A flat lithium pouch cell for a toy aircraft lives in a two-part case. The lower part, in ABS, exists; we need the cover, 200,000 a year. Children must not be able to open it.

Datum: the joint plane is z = 0, the case's front is y = 0. The lower part's rim is 1.1 mm wide and 22.9 across outside; over the front 2 mm it narrows to 20.9. It has three round sockets, 1.4 mm across and 2 deep, at x = ±7.2, y = 1.7 and at x = 0, y = 43.9. At y = 39.15 the outline steps out to a half width of 12.8; behind that it rounds off, with half widths of 10.6, 7.2 and 3.6 mm at y = 42.8, 45.2 and 46.3.

The cell's top is at z = 2.1, and it may swell by 0.75 mm. The bay that the pack slides into has its ceiling at z = 4.25. A plug 4.6 wide and 3 high is centred on the joint at the front; its groove for the wall is 1.2 mm wide.

Screws or clips could be opened, so the cover is welded on with ultrasound. That calls for the same plastic as the lower part, ABS, moulded.

The top lies at z = 4.1, 0.15 mm under the bay's ceiling. With a 1.1 mm wall the inside is at 3.0, which leaves the cell 0.9 mm to swell, more than the 0.75 asked. The nose tapers 1 mm all round to enter the bay easily.

Three pins of 1.2 mm reach 1.6 mm down into the sockets and hold the halves in line while the horn works. Along the middle of the rim runs a bead 0.3 mm high with a 60 degree edge. It melts first and makes the joint. It stops short of the plug, whose upper half lies in a cut in the front wall. That wall fits the plug's groove, so plugging in loads the case and not the leads. The tool parts at the rim and is gated beside the plug.

The bead breaks only at the plug. A gap at the tail's end would give a coin or a nail a place to pry. So the bead turns the front corners, steps out with the rim where the tail begins, and crosses the tail's end.

The part in CadQuery (millimetres):

```python
"""Battery lid, which closes the lower part (the tray). Origin and axes are the aircraft's: the joint plane is z = 21, the case's front y = -10."""

import math
import cadquery as cq

SEAM = 21  # the joint plane
DRAFT = 0.6
PLAY = 0.1  # on each side of a moulded slip fit
NOSE_Y, NOSE_TILT, NOSE_R = -29.3, 9, 10.9  # front end of the aircraft's fuselage: place, tilt in degrees, radius
HULL = [
    (NOSE_Y, NOSE_R, 31.8, 10.2, 2, 2, 31.8, NOSE_TILT),
    (-26, 12.4, 33.7, 9.2, 2.05, 2.15, 33.9, 7),
    (-21, 13.8, 34.6, 8.8, 2.2, 2.35, 35.2, 4),
    (-13, 14.8, 34.6, 8.8, 2.45, 2.55, 35.6, 1),
    (0, 15.1, 33.8, 9.2, 2.65, 2.65, 35.2, 0),
    (12, 15, 32.6, 9.6, 2.7, 2.7, 34.2, 0),
    (22, 14.2, 31.2, 10.1, 2.8, 2.8, 32.5, 0),
    (29, 12.9, 30, 10.8, 2.9, 2.9, 31, 0),
    (32.8, 10.6, 29.3, 11.8, 3, 2.9, 30, 0),
    (35.2, 7.2, 28.7, 13.2, 3, 2.8, 29, 0),
    (36.3, 3.6, 27.4, 15, 2.7, 2.6, 28, 0),
]
BUTTON_Y = -14.8
PANEL_END_Y = 10.7
PANEL_W = 10.6
SCOOP_X, SCOOP_W, SCOOP_DEPTH = 8.8, 7, 0.45  # the hollow along each shoulder
BOSS_D = 3
PACK_W, PACK_Z, PACK_FRONT, PACK_R, PACK_WALL, PACK_PLAY = 22.9, (14.1, 25.1), -10, 2.8, 1.1, 0.15
PACK_LEAD, PACK_LEAD_L = 1, 2  # its nose tapers all round
TAIL_Y = 29  # behind this the pack's cap is the tail
PACK_PINS, PACK_PIN_D = [(7.2, -8.3), (-7.2, -8.3), (0, 33.9)], 1.2
BEAD_H, BEAD_ANGLE = 0.3, 60  # energy director on the lid's rim
PLUG_W = 4.6
PLUG_H = 3
SLOPE = math.tan(math.radians(DRAFT))


def both_sides(points):
    """The points and their mirror images across x = 0."""
    return points + [(-x, y) for x, y in points[::-1] if x]


def between(rows, t):
    """The row at t (0 to 1) on smooth curves through the given rows."""
    steps = [math.hypot(b[0] - a[0], b[1] - a[1]) for a, b in zip(rows, rows[1:])]
    rates = [[(v - u) / h for u, v in zip(a, b)] for a, b, h in zip(rows, rows[1:], steps)]
    slopes = [rates[0], *([(p * k + q * h) / (h + k) for p, q in zip(a, b)] for a, b, h, k in zip(rates, rates[1:], steps, steps[1:])), rates[-1]]
    run = [sum(steps[:i]) for i in range(len(rows))]
    k = min(max(sum(r <= t * run[-1] for r in run) - 1, 0), len(steps) - 1)
    h, s = steps[k], (t * run[-1] - run[k]) / steps[k]
    return [(1 + 2 * s) * (1 - s) ** 2 * a + s * (1 - s) ** 2 * h * p + s * s * (3 - 2 * s) * b + s * s * (s - 1) * h * q for a, b, p, q in zip(rows[k], rows[k + 1], slopes[k], slopes[k + 1])]


def oval(row, turn):
    """A point of a row's section, which is widest at the seam: 2 is an ellipse, 3 is full."""
    half, top, bottom, above, below = row[1:6]
    across, up, mean = math.cos(turn), math.sin(turn), (top - bottom) / 2
    high, power = (top - SEAM, above) if up > 0 else (SEAM - bottom, below)
    reach = (abs(across) ** power + abs(up * mean / high) ** power) ** (-1 / power)
    return half * reach * across, SEAM + mean * reach * up


def hull_point(t, turn):
    row = between(HULL, t)
    x, z = oval(row, turn)
    y = row[0] - (z - SEAM) * math.tan(math.radians(row[7]))
    if z > SEAM:  # the fuselage's back swells to a low plateau, with soft flanks 6 wide
        beside = math.hypot(x, y - min(max(y, BUTTON_Y), PANEL_END_Y)) - PANEL_W / 2
        flank, ahead = min(max(1 - beside / 6, 0), 1), min(max((y - NOSE_Y) / 10, 0), 1)
        z += flank * flank * (3 - 2 * flank) * ahead * (row[6] - x * x / 60 - z)
        across, along = min(abs(abs(x) - SCOOP_X) / SCOOP_W * 2, 1), min(abs(y / NOSE_Y), 1)
        z -= SCOOP_DEPTH * (1 - across**2) ** 2 * (1 - along**4) ** 2
    return cq.Vector(x, y, z)


def lofted(point, rings, spokes, depth=0, span=(0, 1)):
    """The smooth solid through point(t, turn), or the one that lies depth under its surface."""

    def sunk(t, turn):
        normal = (point(t + 0.004, turn) - point(t - 0.004, turn)).cross(point(t, turn + 0.02) - point(t, turn - 0.02))
        return point(t, turn) - normal.normalized() * depth

    sections = []
    for i in range(rings):
        t = span[0] + (span[1] - span[0]) * i / (rings - 1)
        points = [sunk(t, math.tau * ((k + 1) / spokes - 0.25)) for k in range(spokes)]
        if i in (0, rings - 1):  # the ends are flat
            a, b, c = (point(t, turn) for turn in (0, 2, 4))
            normal, middle = (b - a).cross(c - a).normalized(), sum(points, cq.Vector()) * (1 / spokes)
            points = [p - normal * (p - middle).dot(normal) for p in points]
        edge = cq.Edge.makeSpline(points, periodic=True, parameters=list(range(spokes + 1)))
        sections.append(cq.Wire.assembleEdges([edge]))
    return cq.Solid.makeLoft(sections)


def hull(depth=0):
    """The fuselage; below its surface it runs out through the open nose."""
    return cq.Workplane(obj=lofted(hull_point, 30, 48, depth, (-0.02, 0.995) if depth > 0 else (0, 1)))


def pack_section(grow, y):
    """Across the pack at y: widest at the seam, and larger all round by grow."""
    half = [(PACK_W / 2 + grow - SLOPE * abs(z - SEAM), z) for z in (PACK_Z[0] - grow, SEAM, PACK_Z[1] + grow)]
    outline = cq.Wire.makePolygon([cq.Vector(x, y, z) for x, z in both_sides(half)], close=True)
    return outline.fillet2D(PACK_R + grow, [v for v in outline.Vertices() if abs(v.Z - SEAM) > 1])


def pack_body(grow, end):
    """The straight part of the battery pack with its tapered nose, larger all round by grow, back to y = end."""
    front, high = PACK_FRONT - grow, PACK_Z[1] - PACK_Z[0]
    shoulder = PACK_FRONT + PACK_LEAD_L - grow * math.tan(math.atan2(PACK_LEAD, PACK_LEAD_L) / 2)
    stations = ((shoulder - 1.2 * PACK_LEAD_L, 1.2 * PACK_LEAD), (shoulder, 0), (end, 0))
    body = cq.Solid.makeLoft([pack_section(grow - less, y) for y, less in stations], True)
    front_draft = (  # draft of the front
        cq.Workplane("YZ", origin=(0, front, SEAM))
        .polyline([(0, 0), (SLOPE * high, high), (-3, high), (-3, -high), (SLOPE * high, -high)])
        .close()
        .extrude(PACK_W, both=True)
    )
    return cq.Workplane(obj=body).cut(front_draft)


def tail_room(y, top):
    """All that lies behind y and under top; its front leans back above and below the seam."""
    return (
        cq.Workplane("YZ")
        .polyline([(y + SLOPE * SEAM, 0), (y + 40, 0), (y + 40, top), (y + SLOPE * (top - SEAM), top), (y, SEAM)])
        .close()
        .extrude(PACK_W * 0.7, both=True)
    )


def pack_room(depth):
    """What lies depth under the outside of the pack."""
    return (
        pack_body(-depth, TAIL_Y + 2)
        .union(tail_room(TAIL_Y + PACK_PLAY + depth, PACK_Z[1] - depth))
        .intersect(hull(depth))
    )


def plug_hole():
    """For the plug's neck, half in the tray and half in the lid."""
    return cq.Workplane("XY", origin=(0, PACK_FRONT, SEAM)).box(PLUG_W + 2 * PLAY, 2 * PACK_WALL + 0.4, PLUG_H + 2 * PLAY)


def pack_case():
    """The hollow body that the seam divides; the cap follows the fuselage."""
    high, radius = PACK_Z[1] - SEAM, BOSS_D / 2 + PLAY
    boss = cq.Solid.makeCone(radius, radius + SLOPE * high, high)
    bosses = cq.Workplane("XY", origin=(0, 0, SEAM)).pushPoints(PACK_PINS).eachpoint(lambda loc: boss.moved(loc), True)
    room = pack_room(PACK_WALL).cut(bosses)
    return (
        hull()
        .intersect(tail_room(TAIL_Y + PACK_PLAY, PACK_Z[1]))
        .union(pack_body(0, TAIL_Y + 0.5))
        .cut(room)
        .cut(plug_hole())
    )


def weld_bead():
    """The energy director along the middle of the lid's rim, as moulded: the horn melts it into the tray's rim."""
    middle, half = (PACK_W - PACK_WALL) / 2, BEAD_H * math.tan(math.radians(BEAD_ANGLE / 2))
    tail = [(width - 0.7 * PACK_WALL / 2, y - 0.8 * PACK_WALL / 2) for y, width, *_ in HULL[-3:]]
    path = [  # from the plug to the middle of the tail's end
        (PLUG_W / 2 + 0.5, PACK_FRONT + PACK_WALL / 2), (middle - PACK_LEAD, PACK_FRONT + PACK_WALL / 2), (middle, PACK_FRONT + PACK_LEAD_L),
        (middle, TAIL_Y + 0.3), (middle + 0.8, TAIL_Y + PACK_WALL),  # the rim steps out where the tail begins
        *tail, (0, tail[-1][1]),
    ]
    bead = cq.Workplane("XY")
    for a, b in zip(path, path[1:]):
        way = cq.Vector(*b, 0) - cq.Vector(*a, 0)
        run = (
            cq.Workplane(cq.Plane(origin=(*a, SEAM), xDir=cq.Vector(0, 0, 1).cross(way), normal=way))
            .polyline([(-half, 0), (0, -BEAD_H), (half, 0), (0, BEAD_H)])
            .close()
            .extrude(way.Length + PLAY)  # the runs overlap at the bends, so that no gap is left
        )
        bead = bead.union(run)
    return bead.union(bead.mirror("YZ"))


def make_battery_lid():
    above = cq.Workplane("XY", origin=(0, 0, SEAM)).rect(100, 100).extrude(20)
    pins = (  # pins locate the halves for ultrasonic welding
        cq.Workplane("XY", origin=(0, 0, SEAM))
        .pushPoints(PACK_PINS)
        .circle(PACK_PIN_D / 2)
        .extrude(-1.6)
        .faces("<Z")
        .edges()
        .chamfer(0.2)
    )
    return pack_case().intersect(above).union(pins).union(weld_bead())


result = make_battery_lid()
```
